- Bottom of a self-driving rack carrier; carries a 13 kg battery and electrical units. 300 a year.
- Datum: ground under the drive axle's middle, x forward, y left. Underside at z 25; only an earthing chain and up to 1 mm of screw tip may hang below it.
- Two 5 mm webs stand on it at y ±97 to ±102, x ±252.
- Keep out: drive wheels, |x| < 84 beyond |y| 166, where the inner corners may be rounded by 5 mm; casters, circles of 67 mm radius at (±325, ±163).
- M5 screws from above, bumpers: (±419, ±60), (±197, ±217), (±213, ±217). Earthing stud M5: (232, −225).
- M4 screws from above:
  - battery (−403, ±62 and ±78)
  - computer (322 ±50, ±77)
  - contactors (−204 and −159, −172 ±27)
  - diode (−122, −181 ±34)
  - fan (−155 ±25, 182 ±25)
  - speaker (143 ±30, −144)
  - camera (70, ±26)
- The camera looks down at (70, 0) through 32 mm. Fan and speaker need openings.

Every unit is screwed down from above and no nut may hang below, so the plate itself has to hold the threads. At 4 mm it gives an M5 screw five turns and needs no nuts underneath. I cut it from S355 by laser and tap it; at 300 a year a blanking tool has little to earn.

The outline follows the wheels. A bay of 504 × 462 mm fills the space between the casters, with a well on each side for the drive wheel. Beyond it a 186 mm wide tongue runs to x ±436, between the caster circles, and carries battery, computer and bumper feet. The plate narrows abruptly where bay meets tongue, so those inner corners get a 15 mm radius; the others have 5 mm.

Fan and speaker each get fourteen 6.5 mm holes rather than one large opening, which keeps larger debris out. The camera has a clear 32 mm window.

CAD program (build123d, mm):

```python
"""Floor plate; z = 0 is its underside, 25 mm above the ground."""

import math
from build123d import *

SIDES = (-1, 1)  # right, left
ENDS = (-1, 1)  # rear, front
CORNERS = [(end, side) for end in ENDS for side in SIDES]
WIDTH = 480
SIDE = WIDTH / 2
ARCH = 85
BAND_START = 190
BAND_SCREWS = [(419, s * 60) for s in SIDES] + [(BAND_START + x, s * 217) for s in SIDES for x in (7, 23)]  # the side screws leave a screwdriver room beside an arm above them
FLOOR_T = 4
BAY_X, FLOOR_Y, TONGUE_X, TONGUE_Y, WELL_Y = 252, 231, 436, 93, 165
STATIC_CHAIN_AT = (232, -225)
BATTERY_X = -225
BATTERY_LUG = [(-178, s * y) for s in SIDES for y in (62, 78)]
COMPUTER_AT, COMPUTER_EARS = (322, 0), [(e * 50, s * 77) for e, s in CORNERS]
CONTACTORS, CONTACTOR_EARS = [(x, -172) for x in (-204, -159)], [(0, s * 27) for s in SIDES]
DIODE_AT = (-122, -181)
FUSE_EARS = [(0, s * 34) for s in SIDES]
FAN_AT, FAN_PITCH = (-155, 182), 50
SPEAKER_AT, SPEAKER_EARS = (143, -144), [(e * 30, 0) for e in ENDS]
VENT_D = 6.5
FLOOR_CAMERA_AT, FLOOR_CAMERA_EARS, FLOOR_WINDOW = (70, 0), [(0, s * 26) for s in SIDES], 32


def moved(points, *origins):
    """A hole pattern repeated at each origin."""
    return [(u + x, v + y) for x, y in origins for u, v in points]


def grid(width, height):
    return [(u * width / 2, v * height / 2) for u, v in CORNERS]


def ring(diameter, angles):
    return [(diameter / 2 * math.cos(math.radians(a)), diameter / 2 * math.sin(math.radians(a))) for a in angles]


BUMPER_SCREWS = [(e * x, e * y) for e in ENDS for x, y in BAND_SCREWS]
VENTS = moved(ring(36, range(0, 360, 36)) + ring(15, range(0, 360, 90)), FAN_AT, SPEAKER_AT)


def span(u0, u1, v0, v1, radius=0, mode=Mode.ADD):
    """A rectangle between its four edges, in the open sketch."""
    with Locations(((u0 + u1) / 2, (v0 + v1) / 2)):
        if radius:
            RectangleRounded(abs(u1 - u0), abs(v1 - v0), radius, mode=mode)
        else:
            Rectangle(abs(u1 - u0), abs(v1 - v0), mode=mode)


def circles(points, diameter, mode=Mode.SUBTRACT):
    """Circles at the points, in the open sketch."""
    with Locations(*points):
        Circle(diameter / 2, mode=mode)


with BuildPart() as floor:
    with BuildSketch() as outline:
        span(-BAY_X, BAY_X, -FLOOR_Y, FLOOR_Y)
        span(-TONGUE_X, TONGUE_X, -TONGUE_Y, TONGUE_Y)
        for side in SIDES:
            span(-ARCH, ARCH, side * WELL_Y, side * SIDE, mode=Mode.SUBTRACT)
        roots = outline.vertices().filter_by(lambda corner: (round(abs(corner.X)), round(abs(corner.Y))) == (BAY_X, TONGUE_Y))
        fillet(outline.vertices() - roots, 5)
        fillet(roots, 15)
        circles([FLOOR_CAMERA_AT], FLOOR_WINDOW)
        circles(VENTS, VENT_D)  # air and sound
        circles([STATIC_CHAIN_AT, *BUMPER_SCREWS], 5)
        circles(moved(BATTERY_LUG, (BATTERY_X, 0)), 4)
        circles(moved(COMPUTER_EARS, COMPUTER_AT) + moved(CONTACTOR_EARS, *CONTACTORS) + moved(FUSE_EARS, DIODE_AT), 4)
        circles(moved(grid(FAN_PITCH, FAN_PITCH), FAN_AT) + moved(SPEAKER_EARS, SPEAKER_AT) + moved(FLOOR_CAMERA_EARS, FLOOR_CAMERA_AT), 4)
    extrude(amount=FLOOR_T)

result = floor.part
```
